This is the bottom of an indoor robot's carrier, which has two sprung drive wheels and four swivel castors. Datum: ground under the middle of the wheel axle; x across, y along, front at −y; mm.

- Two upright steel webs stand on its top face at z 41, x ±178 to ±188, y ±230, and are joined to it for good.
- Cover insides: x ±312, y ±442; end arcs R497, corners R67.
- Wheels 200 × 50 at x ±230 to ±280 rise 13 and drop 19. Their arms, x ±200 to ±220, then dip below z 41 near the axle.
- It stops each 80 mm gearbox, inboard of x ±200, at the full drop.
- Castors swivel about (±225, ±305) within radius 69.
- It carries a 10.5 kg battery (x ±150, y 80 to 230) and an electronics drawer from the front, secured at (±118, −405).
- Nothing below z 30.
- Ten a year.

The webs are steel and joined for good, so the floor is weldable S235, laser-cut from 6 mm plate and powder-coated after welding. It lies at z 35 to 41.

The neighbours draw the outline. It stays 0.5 mm inside the covers. Full width ends at y ±230, which leaves about 6 mm to the swivelling castors. Beyond that, a tongue of x ±140 runs on to nose and tail, 16 mm clear of them.

The wheel bays are open at the sides and reach y ±97. A fully dropped wheel has its axle at z 81, so at the top face it is √(100² − 40²) = 92 mm long each way, and about 4 mm is left. The bays begin at x ±196. That frees the arms, yet leaves plate under the gearboxes, which land on it at full drop.

Two M5 threads at (±118, −405) hold the drawer. A 200 × 120 window lies behind the battery.

The model, in build123d:

```python
"""Floor. Its underside is z = 0 here, and lies at z 35 above the ground; x and y are the carrier's."""

import math
from build123d import *

def grid(xs, ys):
    return [(x, y) for x in xs for y in ys]


def both(v):
    return (v, -v)


HALF_W, NOSE, NOSE_R, BEND_R = 315, 445, 500, 70
COVER_T = 3
SIDE_Y = math.sqrt((NOSE_R - BEND_R) ** 2 - (HALF_W - BEND_R) ** 2) + NOSE - NOSE_R  # where the straight sides end
NOSE_ANGLE = math.asin((HALF_W - BEND_R) / (NOSE_R - BEND_R))
NOSE_END = NOSE_ANGLE * (NOSE_R - COVER_T / 2)
BEND_END = NOSE_END + (math.pi / 2 - NOSE_ANGLE) * (BEND_R - COVER_T / 2)
PLATE_T = 6
BAY_Y = 230
TONGUE_X = 140
DRAWER_SCREWS = grid(both(118), [-405])
WHEEL_R = 100
ARM_X = 200
Z = Vector(0, 0, 1)
CUT, KEEP = Mode.SUBTRACT, Mode.INTERSECT
SIDES = (1, -1)


def steps(start, end, count):
    return [start + (end - start) * k / count for k in range(count + 1)]


def bores(holes, d, depth):
    """Holes given as (mouth, way in)."""
    add([Solid.make_cylinder(d / 2, depth, Plane(origin=at, z_dir=way)) for at, way in holes], mode=CUT)


def down(points, z, way=-1):
    return [(Vector(x, y, z), Z * way) for x, y in points]


def outline(*corners, mode=Mode.ADD):
    """A polygon in the current sketch; a corner with a third number is rounded by it."""
    face = Face(Wire.make_polygon([c[:2] for c in corners]))
    for c in corners:
        if len(c) > 2:
            face = face.fillet_2d(c[2], [min(face.vertices(), key=lambda v: math.dist((v.X, v.Y), c[:2]))])
    add(face if face.normal_at().Z > 0 else -face, mode=mode)


def mirrored(*corners):
    """Those corners, then their mirror images about x = 0 in reverse."""
    return [*corners, *((-c[0], *c[1:]) for c in reversed(corners))]


def window(at, size, radius):
    with Locations(at):
        RectangleRounded(*size, radius, mode=CUT)


def on_side(y):
    """The place on the rim that lies so far from the axle, toward the apex."""
    return BEND_END + SIDE_Y - y


def rim_point(s, inset=0, z=0):
    """A point so far inside the covers' outer face. The nose is drawn; the tail is the same, turned round."""
    along = abs(s)
    if along <= NOSE_END:
        centre, r, angle = Vector(0, NOSE_R - NOSE), NOSE_R, along / (NOSE_R - COVER_T / 2)
    else:
        centre, r, angle = Vector(HALF_W - BEND_R, max(along - BEND_END, 0) - SIDE_Y), BEND_R, NOSE_ANGLE + (min(along, BEND_END) - NOSE_END) / (BEND_R - COVER_T / 2)
    p = centre + Vector(math.sin(angle), -math.cos(angle)) * (r - inset)
    return Vector(math.copysign(p.X, s), p.Y, z)


def rim_edges(start, end, inset, z=0):
    knots = [start, *(s for s in (-BEND_END, -NOSE_END, NOSE_END, BEND_END) if start < s < end), end]
    return [Edge.make_line(rim_point(a, inset, z), rim_point(b, inset, z)) if abs(a + b) > 2 * BEND_END else Edge.make_three_point_arc(*(rim_point(s, inset, z) for s in steps(a, b, 2))) for a, b in zip(knots, knots[1:])]


def plan(inset, mode=Mode.ADD):
    """The carrier's outline in the current sketch."""
    half = rim_edges(-on_side(0), on_side(0), inset)
    face = Face(Wire(half + [edge.rotate(Axis.Z, 180) for edge in half]))
    add(face if face.normal_at().Z > 0 else -face, mode=mode)


with BuildPart() as floor:
    with BuildSketch():
        half = [(TONGUE_X, NOSE), (TONGUE_X, BAY_Y, 20), (HALF_W, BAY_Y)]
        outline(*mirrored(*half, *((c[0], -c[1], *c[2:]) for c in half[::-1])))
        plan(COVER_T + 0.5, KEEP)
        for s in SIDES:  # the wheels go on through these bays
            window((s * (ARM_X - 4 + 100), 0), (200, 2 * WHEEL_R - 6), 8)
        window((0, 315), (200, 120), 20)
    extrude(amount=PLATE_T)
    bores(down(DRAWER_SCREWS, PLATE_T), 5, PLATE_T)

result = floor.part
```
